A perforated steel lid, 0.76 mm thick, covers a small robot car. Its deck needs help at mid-length, where a hand may lean with 200 N. Design the stiffener that goes under it.

Datum: the deck's underside at the car's centre; x forward, y left, in mm.

- The deck is carried by the right side wall at y -65.5 and the left one at y 65.5. A chassis panel also props it at y 56.6 to 58.5 and must stay free.
- Three battery cells lie at y -62 to -4 with their tops 13.3 below the deck. A soft strip, 54 x 8 x 6 thick, goes between stiffener and cells and should be squeezed by a quarter or more.
- Wires pass 2.9 below the deck at x -18 to -8, and 5.5 below it at x 10 to 15.
- Indoor use; 500 a year.

The wires leave a free lane only from x -8 to 10, and a flat face is needed at the bottom for the strip. A Z section answers both: an 11 mm top flange lies against the deck for the spot welds, passing over the wires, and the web and a 10 mm foot go down in the lane.

I make it 9 mm high. That leaves 4.3 mm over the cells, so the 6 mm strip is squeezed by 1.7 mm.

In 0.76 mm DC01 the section modulus is about 61 mm³. With 200 N in the middle of 131 mm, the stress is 200 × 131/4/61 = 107 N/mm², under the 140 at which soft DC01 yields. It runs from y -63.5 to 54, close to the right wall and 2.6 mm short of the panel. Laser cutting and two folds need no tooling.

CAD program (build123d, mm):

```python
"""Deck rib. Its top is z = 0, and the middle of its foot x = 0.."""

from build123d import *

COVER_T = 0.76
DECK_RIB_Y, DECK_RIB_TOP, DECK_RIB_H, DECK_RIB_FOOT = (-63.5, 54), 11, 9, 10

t, web, low = COVER_T, -DECK_RIB_FOOT / 2, -DECK_RIB_H
top_end = web + t - DECK_RIB_TOP
with BuildPart() as rib:
    with BuildSketch(Plane.XZ.offset(-DECK_RIB_Y[1])) as section:
        Polygon((top_end, 0), (top_end, -t), (web, -t), (web, low), (-web, low), (-web, low + t), (web + t, low + t), (web + t, 0), align=None)
        for x, z, radius in ((web + t, 0, 2 * t), (web, -t, t), (web, low, 2 * t), (web + t, low + t, t)):
            fillet(section.vertices().sort_by_distance((x, z, 0))[0], radius)
    extrude(amount=DECK_RIB_Y[1] - DECK_RIB_Y[0])

result = rib.part
```
